A camera quadcopter stands on two upright frames, front and rear, with the camera hanging between them. Coordinates are x from the middle and z from the floor, in mm.

- Hub: one M3 screw at (0, 253); nothing may rise above z = 260.
- Cross rods with M3 threaded ends: (±40, 241), (±113, 209), (±165, 145.5).
- Skids: 12 mm tubes at (±172, 18), in rubber grommets that need a 16 mm hole in a 2 mm panel; flange 21 mm.
- Battery: slides through at |x| < 24, with its top at z = 229, and can bounce 4 mm.
- A 25 mm square lamp is taped on at about (149, 175).

The space between the legs stays open for the camera. A level hard landing puts 90 N upward on each foot. Outdoor use; 1,000 a year.

All interfaces lie in one plane, so the frame is a flat arch, routed from 3 mm phenolic laminate. A band 26 mm wide follows a crown arc, two knee arcs and two straight legs, and passes through every rod and skid point. Its width also backs the lamp.

Slots 11 mm wide lighten the band and leave two 7.5 mm ribs. There a landing gives 90 N × 118 mm / 312 mm³ = 34 MPa, and bending of the ribs adds about 13.

The plain band would pass the battery's upper corners by little more than 1 mm. A cut in the crown raises the opening to z = 236.5, which leaves 7.5 mm. Above it, at the hub's screw, a landing gives 90 N × 172 mm / 179 mm³ = 86 MPa, the highest. The laminate takes about 100.

At the feet a 23 mm spot face thins the sheet to 2 mm for the grommets.

The part in build123d (millimetres):

```python
"""Gear frame, drawn lying flat: x and y here are the aircraft's x and z, and z here runs through the sheet from its outer face inward."""

from math import cos, radians, sin
from build123d import *

THIN, THICK = 2, 3
M3_CLEAR = 3.2
ARM_TOP = 270
ARM = 10
HUB_LOW = ARM_TOP - ARM - THIN
GEAR_Y, BAND = 95, 26  # inner face of a frame
SKID_Z, CROWN_R, KNEE_R, CROWN_ANGLE, LEG_ANGLE = 18, 197, 122, 42, 90
CROWN_Z = HUB_LOW - BAND / 2 - CROWN_R  # the crown arc's centre; the legs keep a lens that looks down off the ground
BAND_SLOTS, BAND_SLOT = ((16, 21), (26, 31), (39, 44), (52, 63), (77, 86)), 11
LEG_SLOTS = ((11, 33), (51, 63))  # below the knee
ROD_ANGLES = (35, 70)
RAIL_X, RAIL_Z = 40, 241
GROMMET_LIP = 2
SKID_GROMMET = (16, 21, GROMMET_LIP)  # hole, flange, lip
SPOT_FACE = (SKID_GROMMET[1] + 2, THICK - THIN)  # thins a foot to the grommet's groove
BLOCK = 10
GEAR_SPACER = 3
GEAR_BRACKET_Y = GEAR_Y - GEAR_SPACER
GEAR_BAR = (50, 8, BLOCK)
GEAR_BLOCK = (0, GEAR_BRACKET_Y - THIN - GEAR_BAR[1] / 2, HUB_LOW - BLOCK / 2)
HANGER_CORNER = 8
TUNNEL, TUNNEL_Z, TUNNEL_FLARE = (56, 47), 213, 12  # the pack's way: 4 clear at the sides, 7.5 on top
TUNNEL_TOP = TUNNEL_Z + TUNNEL[1] / 2


def polar(r, angle):
    return r * cos(radians(angle)), r * sin(radians(angle))


def both_sides(points):
    return [(side * x, y) for x, y in points for side in (1, -1)]


def arch(angle):
    """A point (x, z) of the gear frame's middle line, by its angle from upright."""
    up, out = polar(CROWN_R - KNEE_R, min(angle, CROWN_ANGLE))
    return out + KNEE_R * sin(radians(angle)), CROWN_Z + up + KNEE_R * cos(radians(angle))


SKIDS = both_sides([(arch(LEG_ANGLE)[0], SKID_Z)])
RAILS = both_sides([(RAIL_X, RAIL_Z)])
RODS = RAILS + both_sides([arch(a) for a in ROD_ANGLES])


def rounded(points, radius):
    with BuildSketch() as sketch:
        with BuildLine():
            FilletPolyline(*points, radius=radius, close=True)
        make_face()
    return sketch.sketch


def discs(points, d):
    with BuildSketch() as sketch:
        with Locations(*points):
            Circle(d / 2)
    return sketch.sketch


flip, (knee_x, knee_z) = lambda p, side: (side * p[0], p[1]), arch(LEG_ANGLE)
relief = [(TUNNEL[0] / 2 + 2 * TUNNEL_FLARE, TUNNEL_Z), (TUNNEL[0] / 2, TUNNEL_TOP)]
with BuildPart() as frame:
    with BuildSketch():
        with BuildLine():
            ThreePointArc(flip(arch(CROWN_ANGLE), -1), arch(0), arch(CROWN_ANGLE))
            for side in (1, -1):
                ThreePointArc(*[flip(arch(a), side) for a in (CROWN_ANGLE, (CROWN_ANGLE + LEG_ANGLE) / 2, LEG_ANGLE)])
                Line(flip(arch(LEG_ANGLE), side), flip(SKIDS[0], side))
            offset(amount=BAND / 2)
        make_face()
        for side in (1, -1):
            for first, last in BAND_SLOTS:
                SlotArc(Edge.make_three_point_arc(*[flip(arch(a), side) for a in (first, (first + last) / 2, last)]), BAND_SLOT, mode=Mode.SUBTRACT)
            for drops in LEG_SLOTS:
                SlotArc(Edge.make_line(*[(side * knee_x, knee_z - drop) for drop in drops]), BAND_SLOT, mode=Mode.SUBTRACT)
        add(rounded(relief + [flip(p, -1) for p in reversed(relief)], HANGER_CORNER), mode=Mode.SUBTRACT)  # room over the pack
        add(discs(RODS + [(0, GEAR_BLOCK[2])], M3_CLEAR), mode=Mode.SUBTRACT)
    extrude(amount=THICK)
    with Locations(*[(x, z, THICK) for x, z in SKIDS]):
        CounterBoreHole(SKID_GROMMET[0] / 2, SPOT_FACE[0] / 2, SPOT_FACE[1])

result = frame.part
```
